This cover closes the electronics bay of a pipe robot's front link and carries its camera pod. Datum: the joint axis; x forward, z up.

- The body's deck is at z 29 at x 22.5 and falls 0.12 per mm. Its 45 degree shoulders follow y + z = 56.8 there, falling 0.17 per mm.
- Threads: M2 in the deck at x 30.7, y ±17.7; M2.5 in the shoulders at x 76, y ±30.6.
- A foam gasket stands 0.9 mm proud of the deck round the bay, x 44 to 81, y ±21.
- The pod is 14 mm wide. Its underside runs from z 33.3 at x 38 to z 23.3 at x 86. Behind x 40 it reaches down to the deck. Two keels, y 4.2 to 7 each side, are 5 mm deep at x 40 and run out at x 54. One M2.5 screw, 10 mm long, holds it at x 78.
- The camera's 1.4 mm lead enters the cover's back at x 68.7, y 3.6.

Stay below z 37 and within y ±38. Expect splashes and scraping. Twelve a year.

Twelve a year, with a sloping seat, grooves and a hollow underside, points to powder-printed PA12.

The underside copies deck and shoulders, so the cover sits flat and presses the gasket back to the deck's level. Over the shoulders it is a 1.7 mm skin, with round lugs of 5 mm radius for the two side screws.

The back follows the pod's underside. A slot 14.4 mm wide, open behind x 40, takes the pod's rear. Two tapered grooves take the keels and keep the pod from turning, so one screw in front is enough. At that screw the cover is only 2.6 mm thick, too little for a 4 mm threaded insert. A 6.5 mm boss therefore reaches down into the bay.

Between x 54 and 71 the cover is hollowed to a 2 mm roof, which saves material and gives the leads room. The camera's lead dives through a sloping 2.5 mm hole. That hole opens into the bay inside the gasket, and the 1.4 mm lead doesn't fill it, so splashes would get in. The hole is therefore filled round the lead with neutral-cure silicone, from below, before the cover goes on. To change the camera, the silicone has to be picked out and renewed.

CAD program (FreeCAD, mm):

```python
"""Front end cover."""

import math
import FreeCAD as App
import Part
from FreeCAD import Vector

END_LINK = 122
END_X = 22.5
BACK_Z = 39
SIDE_Y = 37.5
END_DECK = 29
DECK_FALL = 0.12
END_CHAMFER = 56.8  # y + z on the shoulder, at the body's rear face
CHAMFER_FALL = 0.17
END_COVER_X = (26.4, 86)
END_COVER_Y = 31.5
END_COVER_T = 1.7
COVER_STEP = (33, 29.8)  # x of the step in the cover's edge; half width behind it
COVER_LIP = (82.5, 16, 0.8)  # the sunk lip at the cover's nose: x, half width, depth
END_BACK = ((26.4, 30.6), (29, 33.3), (38, 33.3), (86, 23.3))
END_SCREW = (30.7, 17.7)
LUG_SCREW = (76, 30.6)
LUG_R = 5
END_BAY = ((44, 81), 21)
POD_Y = 7
POD_FORK = 4.2
POD_SLOT_X = 40
POD_SCREW_X = 78
POD_KEEL_X = 54
LEAD_SLOT = (2.4, 4.8)
CLEAR = {2: 2.4, 2.5: 2.9, 3: 3.4}
Y = Vector(0, 1, 0)
Z = Vector(0, 0, 1)


def at(point, way):
    """A place whose z points along way; for a screw, the way its head looks."""
    z_dir = Vector(*way)
    x_dir = Y.cross(z_dir)
    return App.Placement(Vector(*point), App.Rotation(x_dir, z_dir.cross(x_dir), z_dir, "ZXY"))


def outline(points):
    """A closed wire through the points."""
    return Part.makePolygon([*points, points[0]])


def both_sides(half):
    return [*half, *[(-y, z) for y, z in reversed(half)]]


def slab(points, y, width):
    """A profile in x and z, extruded from that y toward -y."""
    return Part.Face(outline([Vector(x, y, z) for x, z in points])).extrude(Y * -width)


def boss(places, d, height):
    """Cylinders up from each place; a negative height goes down."""
    cylinders = []
    for place in places:
        cylinder = Part.makeCylinder(d / 2, abs(height), Vector(0, 0, min(height, 0)))
        cylinders.append(cylinder.transformed(place.toMatrix()))
    return cylinders


def bore(places, d, depth):
    """Tools for holes down from each place; a negative depth goes up."""
    return boss(places, d, -depth)


def below(places, depth):
    return [p * App.Placement(Vector(0, 0, -depth), App.Rotation()) for p in places]


def deck(x):
    return END_DECK - DECK_FALL * (x - END_X)


def shoulder(x):
    return END_CHAMFER - CHAMFER_FALL * (x - END_X)


def end_back(x):
    (x0, z0), (x1, z1) = END_BACK[2:]
    return z0 + (z1 - z0) * (x - x0) / (x1 - x0)


def on_deck(x, y=0):
    return at((x, y, deck(x)), (DECK_FALL, 0, 1))


def on_shoulder(x, y):
    return at((x, y, shoulder(x) - abs(y)), (CHAMFER_FALL, math.copysign(1, y), 1))


END_HOLES = [on_deck(END_SCREW[0], k * END_SCREW[1]) for k in (1, -1)]
LUG_HOLES = [on_shoulder(LUG_SCREW[0], k * LUG_SCREW[1]) for k in (1, -1)]
POD_HOLE = at((POD_SCREW_X, 0, end_back(POD_SCREW_X)), (end_back(0) - end_back(1), 0, 1))
END_SEAT = 1.6


def end_shoulders(lift, top):
    """A wedge under the end link's two shoulders, lifted square to them."""
    rise = lift * math.sqrt(2 + CHAMFER_FALL ** 2)
    sections = []
    for x in (END_X, END_LINK):
        half = [(shoulder(x) + rise, 0), (shoulder(x) + rise - top(x), top(x))]
        sections.append(outline([Vector(x, y, z) for y, z in both_sides(half)]))
    return Part.makeLoft(sections, True, True)


def make_end_cover():
    (x0, x1), (_, bay1), bay_y = END_COVER_X, *END_BAY
    cover = end_shoulders(END_COVER_T, lambda x: BACK_Z)
    cover = cover.common(slab([(x0, 0), *END_BACK, (x1, 0)], SIDE_Y + 10, 2 * (SIDE_Y + 10)))
    edges = []
    for e in cover.Edges:
        c = e.CenterOfMass
        if 20 < abs(c.y) < 27 and c.z > 25 and c.x > END_BACK[1][0]:
            edges.append(e)
    cover = cover.makeFillet(4, edges)
    cover = cover.cut(end_shoulders(0, deck))

    step_x, step_y = COVER_STEP
    plan = both_sides([(step_y - 1, x0 - 0.1), (step_y, step_x), (END_COVER_Y, step_x), (END_COVER_Y, LUG_SCREW[0] - 6), (END_COVER_Y - 2, x1 + 0.1)])
    trim = Part.Face(outline([Vector(x, y, 0) for y, x in plan])).extrude(Z * BACK_Z)
    trim = trim.fuse(boss(below(LUG_HOLES, 1), 2 * LUG_R, 4)).removeSplitter()
    cover = cover.common(trim)

    cover = cover.cut(Part.makeBox(POD_SLOT_X, 2 * (POD_Y + 0.2), BACK_Z, Vector(0, -POD_Y - 0.2, 0)))
    lip_x, lip_y, sunk = COVER_LIP
    lip = [(lip_x - sunk, end_back(lip_x - sunk) + 0.1), (lip_x, end_back(lip_x) - sunk), (x1 + 1, end_back(x1 + 1) - sunk), (x1 + 1, BACK_Z)]
    for y in (lip_y, -POD_Y):
        cover = cover.cut(slab(lip, y, lip_y - POD_Y))
    # Grooves for the pod's keels, hollow over the bay and boss for the pod's screw
    for y in (POD_Y + 0.2, 0.2 - POD_FORK):
        cover = cover.cut(pod_keel(y, POD_Y - POD_FORK + 0.4))
    far = POD_SCREW_X - 7
    hollow = [(POD_KEEL_X, deck(POD_KEEL_X) - 1), (POD_KEEL_X, end_back(POD_KEEL_X) - 2), (far, end_back(far) - 2), (far, deck(bay1) - 1)]
    cover = cover.cut(slab(hollow, bay_y, 2 * bay_y))
    cover = cover.fuse(boss(below([POD_HOLE], 1), 6.5, -4.5)).removeSplitter()
    cover = cover.cut(bore([POD_HOLE], 3.5, 4.8))
    cover = cover.cut(bore([camera_way()], 2.5, 14))  # filled with silicone round the lead, before the cover goes on
    cover = cover.cut(bore(below(END_HOLES, -END_SEAT), CLEAR[2], 3))
    cover = cover.cut(bore(below(END_HOLES, -END_SEAT), 4.4, -6))
    cover = cover.cut(bore(below(LUG_HOLES, -3), CLEAR[2.5], 4))
    return cover


def pod_keel(y, width):
    x0 = POD_SLOT_X - 0.2
    return slab([(x0, deck(x0) + 1), (POD_KEEL_X, end_back(POD_KEEL_X)), (x0, end_back(x0) + 0.5)], y, width)


def camera_way():
    """Where the camera's lead dives from the pod through the cover."""
    return at((POD_SCREW_X - 6, sum(LEAD_SLOT) / 2, end_back(POD_SCREW_X - 6) + 1.5), (1, 0, 0.25))


result = make_end_cover()
Part.show(result)
```
